Job: pass the drive from an idler to the output gear, the most heavily loaded mesh of a small gearmotor.

1. It spins on a fixed steel pin of 2 mm, at about 590 rpm. Heights z are along the pin.
2. The idler's acetal pinion drives it: 18 teeth, module 0.5, 20°, no shift, 11.25 mm away, z = 0.6 to 4.9. Reduction 1.5.
3. It drives an acetal output gear on the idler's axis: 32 teeth, shift −0.3, 8.45 mm in radius, z = 5.0 to 7.6. Reduction 32/13.
4. Another gear on the pin ends at z = 2.9 and touches it within 2.6 mm of the axis. A fixed face stands at z = 7.9.
5. At stall it carries 32 N mm.
6. It drops on to the pin from above, into mesh, and is greased once.
7. 80,000 pieces a year.

The tooth load on the small end decides this gear. With 13 teeth the pitch radius is 3.25 mm, so stall gives 32 / 3.25 = 9.8 N. Over 2.6 mm of shared face, with a form factor of about 0.3, the tooth bends at 25 MPa. Nylon takes that and runs well on acetal. A shift of +0.3 thickens these teeth at the root and fits the partner's −0.3.

The wheel has 27 teeth and is 1.6 mm thick. It ends at z = 4.6, 0.4 mm under the output gear. The pinion reaches z = 7.8, so each end has 0.1 mm of play.

Both are injection-moulded as one piece. The bore is 2.1 mm, chamfered where the pin enters. The gate sits in a well 0.6 mm deep, 4 mm from the axis and so outside the thrust face. The pinion's end is chamfered to find its mesh.

CAD program (CadQuery, mm):

```python
"""Second gear."""

import math
import cadquery as cq

PIN_D = 2
END_PLAY = 0.1
LEAD_IN = 0.3
PIN_PLAY = 0.1
MODULE, PRESSURE_ANGLE, BACKLASH, TIP_LAND = 0.5, 20, 0.1, 0.2
ADDENDUM, TIP_CLEARANCE = 1.2, 0.2  # in modules
TOOTH_LEAD_IN = 0.4  # on the end of each pinion
SECOND_WHEEL = (27, 0)
SECOND_PINION = (13, 0.3)
CROWN_Z = (-4.1, -2.75, -1.65, 2.9)  # web, roots, tips, end of its pinion
SECOND_Z = (CROWN_Z[-1] + END_PLAY, 4.6, 7.8)  # wheel, pinion, its end
SECOND_GATE_R = 4
GATE_WELL = (2.2, 0.6)


def half_tooth_angle(gear, radius):
    """Half the angle that an involute tooth takes up at this radius; below the base circle its flanks are radial."""
    teeth, shift = gear
    pressure = math.radians(PRESSURE_ANGLE)
    there = math.acos(min(1, MODULE * teeth / 2 * math.cos(pressure) / radius))
    thickness = MODULE * (math.pi / 2 + 2 * shift * math.tan(pressure)) - BACKLASH / 2
    return thickness / (MODULE * teeth) + math.tan(pressure) - pressure - math.tan(there) + there


def spur_outline(gear, z):
    """Involute teeth with round roots, one of them on +x."""
    teeth, shift = gear
    pitch = MODULE * teeth / 2
    root, foot, tip = [pitch + MODULE * (shift + height) for height in (-ADDENDUM - TIP_CLEARANCE, -ADDENDUM, ADDENDUM)]
    while 2 * tip * half_tooth_angle(gear, tip) < TIP_LAND:
        tip -= 0.01
    start = max(foot, pitch * math.cos(math.radians(PRESSURE_ANGLE)))
    middle = 0.6 * start + 0.4 * tip

    def point(side, radius, turn):
        angle = turn + side * half_tooth_angle(gear, radius)
        return radius * math.cos(angle), radius * math.sin(angle)

    outline = cq.Workplane("XY", origin=(0, 0, z)).moveTo(*point(-1, foot, 0))
    for tooth in range(teeth):
        turn = 2 * math.pi * tooth / teeth
        if start > foot:
            outline = outline.lineTo(*point(-1, start, turn))
        outline = (
            outline.threePointArc(point(-1, middle, turn), point(-1, tip, turn))
            .lineTo(*point(1, tip, turn))
            .threePointArc(point(1, middle, turn), point(1, start, turn))
        )
        if start > foot:
            outline = outline.lineTo(*point(1, foot, turn))
        outline = outline.threePointArc(
            point(0, root, turn + math.pi / teeth), point(-1, foot, turn + 2 * math.pi / teeth)
        )
    return outline.close()


def pinion_teeth(gear, low, high):
    """Teeth from low to high, chamfered at the high end, where they slide into mesh."""
    teeth = spur_outline(gear, low).extrude(high - low)
    end = teeth.val().BoundingBox().xmax - TOOTH_LEAD_IN
    cone = cq.Solid.makeCone(end + high - low, end, high - low, pnt=cq.Vector(0, 0, low))
    return teeth.intersect(cq.Workplane(obj=cone))


levels = SECOND_Z
bore_d = PIN_D + PIN_PLAY
well_d, well_depth = GATE_WELL

wheel = spur_outline(SECOND_WHEEL, levels[0]).extrude(levels[1] - levels[0])
pinion = pinion_teeth(SECOND_PINION, *levels[1:])
well = cq.Solid.makeCone(
    well_d / 2, (well_d - well_depth) / 2, well_depth, pnt=cq.Vector(SECOND_GATE_R, 0, levels[0])
)

# A running bore on the gear pin, which enters at the gear's back
result = (
    wheel.union(pinion)
    .faces("<Z")
    .workplane(origin=(0, 0, levels[0]))
    .cskHole(bore_d, bore_d + 2 * LEAD_IN, 90)
    .cut(cq.Workplane(obj=well))
)
```
